Cross wall for an earthed steel mains controller. It props the cover, parts power wires from signals and passes cooling air.
- Datum: left wall's outer face (x), this wall's rear face (y, forwards), floor's underside (z).
- Side walls: inner faces x 1.5 and 431.5; M3 screws at y 11, z 25 and 105.
- Floor: top z 1.5; M4 studs at x 126.5 and 306.5, y 11.
- Cover: underside z 129.5, loaded by a 200 N hand; side flanges hang to z 115 from y 2 forwards.
- Air: 45 m³/h, to fins at x 59–87 and a board at x 95.5–310.5.
- Grommets: 32 mm holes at x 128 and 365, z 60; 20 mm holes at x 24, 142 and 395, z 103.
- Ribbons, 26 and 13 mm wide: x 181 and 216, z 103.
- Rubber edging, 1 mm thick in the opening: on the ribbons' slot and on the air window at x 295, which the power bundles cross.
- Tied bundles: power behind, z 36 and 60; signals in front, z 112; drops at x 157 and 397.
- 500 yearly.

One sheet of 1.5 mm DC01 does all three jobs: steel joined to the earthed case stands between power and signals, and its top edge carries the cover. It is laser-cut, folded and zinc plated, because a wall with this many openings would need costly press tools for 500 a year.

A foot and two end flanges fold forwards to the studs and side screws. The ends have 0.1 mm of play each, so the wall drops in before the screws draw the sides against it. The end flanges stop at z 114, 1 mm below the cover's.

Two 70 mm square windows face the fins and the board. Edging and the power bundles, 8 and 6.4 mm thick, leave 68 × 53.6 mm of the one at x 295, so air passes them at 0.0125/(0.07² + 0.068 × 0.0536) = 1.5 m/s.

Both ribbons share a 72 × 16 mm slot. Above it 18.5 mm of web remains, and a hand there gives (200 × 72/4)/(1.5 × 18.5²/6) = 42 MPa, which DC01 bears.

Thirteen pairs of small slots leave 4 mm bridges for the cable ties, so the bundles need no separate holders.

The model, in FreeCAD:

```python
"""Partition. Here y counts from the outer face of the case's rear wall: it is the brief's y plus 254."""

import FreeCAD as App
import Part
from FreeCAD import Vector

WIDTH = 433
HEIGHT = 131
MID = WIDTH / 2
SHEET = 1.5  # every inside radius is one thickness
ROUND = 2 * SHEET
UNDER_COVER = HEIGHT - SHEET  # the cover rests on all that reaches this height
LAP = 21  # from the case's sides to the foot's ends
LIP_H = 16  # the end flanges start at half this height
CLINCH_HOLE = {3: 4.2, 4: 5.4}
CLEAR = {3: 3.4, 4: 4.5}
WALL_PLAY = 0.1  # at each end; the screws draw the side walls in so far
SIDE_FLANGE = 16
FOOT = 17
PARTITION_Y, PARTITION_SCREW_Z = 254, (25, 105)
PARTITION_STUDS = [(MID + s * 90, PARTITION_Y + 11) for s in (-1, 1)]
AIR_WINDOWS, AIR_WINDOW, WINDOW_CORNER = [(70, 50), (295, 50)], (70, 70), 5
PHASE_Z = 36
MAINS_Z = 60
PASS_Z = 103
SIGNAL_Z = 112
GROMMETS, GROMMET = [(x, MAINS_Z) for x in (128, 365)], (32, 25, 38)  # places; hole, bore and flange
SIGNAL_GROMMETS, SIGNAL_GROMMET = [(x, PASS_Z) for x in (24, 142, 395)], (20, 15, 25)  # the plugs pass the bores
RIBBON_SLOT = (195, PASS_Z)
SLOT_SIZE = (72, 16)
BRIDGE_W, TIE_SLOT = 4, (5, 2.5)  # a tie passes two slots in the partition, round the bridge between them
REAR_BRIDGES = {"phase": [(x, PHASE_Z, 0) for x in (155, 250, 342, 380)], "mains": [(x, MAINS_Z, 0) for x in (160, 225, 337)], "fan": [(397, 72, 90)]}  # x, z and turn
FRONT_BRIDGES = {"left": [(55, SIGNAL_Z, 0), (115, SIGNAL_Z, 0), (157, 78, 90)], "right": [(x, SIGNAL_Z, 0) for x in (345, 290)]}

PARTITION_SCREWS = [(PARTITION_STUDS[0][1], z) for z in PARTITION_SCREW_Z]


def slab(xs, ys, zs):
    """A flat of sheet between the given faces."""
    spans = (xs, ys, zs)
    return Part.makeBox(*[abs(b - a) for a, b in spans], Vector(*[min(span) for span in spans]))


def bend(start, end, inward):
    """A right-angle bend whose outer faces would meet from start to end; inward is the diagonal into the corner."""
    edge = Vector(*end) - Vector(*start)
    centre = Vector(*start) + Vector(*inward) * ROUND
    outward = (Vector(*inward) * -1).normalize()
    rays = [App.Rotation(edge, angle).multVec(outward) for angle in (-45, 0, 45)]
    outer = [centre + ray * ROUND for ray in rays]
    inner = [centre + ray * SHEET for ray in rays]
    profile = Part.Wire([
        Part.Arc(*outer).toShape(),
        Part.makeLine(outer[2], inner[2]),
        Part.Arc(*inner[::-1]).toShape(),
        Part.makeLine(inner[0], outer[0]),
    ])
    return Part.Face(profile).extrude(edge)


def cross_wall(y, bottom, flange_from, screws):
    """A web between the side walls, folded along its lower edge and at both ends. Its top corners clear the cover's flanges."""
    foot, inset, flange_to = (LAP, WIDTH - LAP), SHEET + WALL_PLAY, HEIGHT - SIDE_FLANGE - 1
    web = slab((inset + ROUND, WIDTH - inset - ROUND), (y, y + SHEET), (bottom + ROUND, UNDER_COVER))
    corners = [e for e in web.Edges if e.BoundBox.YLength > SHEET / 2 and e.CenterOfMass.z > UNDER_COVER - 1]
    web = web.makeChamfer(2, corners)
    folds = [
        bend((foot[0], y, bottom), (foot[1], y, bottom), (0, 1, 1)),
        slab(foot, (y + ROUND, y + FOOT), (bottom, bottom + SHEET)),
    ]
    for x, s in ((inset, 1), (WIDTH - inset, -1)):
        folds.append(bend((x, y, flange_from), (x, y, flange_to), (s, 1, 0)))
        folds.append(slab((x, x + s * SHEET), (y + ROUND, y + FOOT), (flange_from, flange_to)))
    wall = web.multiFuse(folds).removeSplitter()
    # each hole runs through both end flanges
    holes = [Part.makeCylinder(CLINCH_HOLE[3] / 2, WIDTH, Vector(0, sy, sz), Vector(1, 0, 0)) for sy, sz in screws]
    return wall.cut(holes)


def window(x, z, size, corner):
    """A cutter for a rounded opening in the web, centred on x and z."""
    w, h = size
    box = Part.makeBox(w, 3 * SHEET, h, Vector(x - w / 2, PARTITION_Y - SHEET, z - h / 2))
    return box.makeFillet(corner, [e for e in box.Edges if e.BoundBox.YLength > SHEET])


partition = cross_wall(PARTITION_Y, SHEET, LIP_H / 2, PARTITION_SCREWS)

cuts = [window(x, z, AIR_WINDOW, WINDOW_CORNER) for x, z in AIR_WINDOWS]
for places, d in ((GROMMETS, GROMMET[0]), (SIGNAL_GROMMETS, SIGNAL_GROMMET[0])):
    for x, z in places:
        cuts.append(Part.makeCylinder(d / 2, 3 * SHEET, Vector(x, PARTITION_Y - SHEET, z), Vector(0, 1, 0)))
cuts.append(window(*RIBBON_SLOT, SLOT_SIZE, WINDOW_CORNER))
for x, z, turn in sum((REAR_BRIDGES | FRONT_BRIDGES).values(), []):
    for s in (-1, 1):
        offset = s * (BRIDGE_W + TIE_SLOT[1]) / 2
        if turn:
            cuts.append(window(x + offset, z, TIE_SLOT[::-1], 0.8))
        else:
            cuts.append(window(x, z + offset, TIE_SLOT, 0.8))
for x, y in PARTITION_STUDS:
    cuts.append(Part.makeCylinder(CLEAR[4] / 2, 2 * ROUND, Vector(x, y, 0)))

result = partition.cut(cuts)
Part.show(result)
```
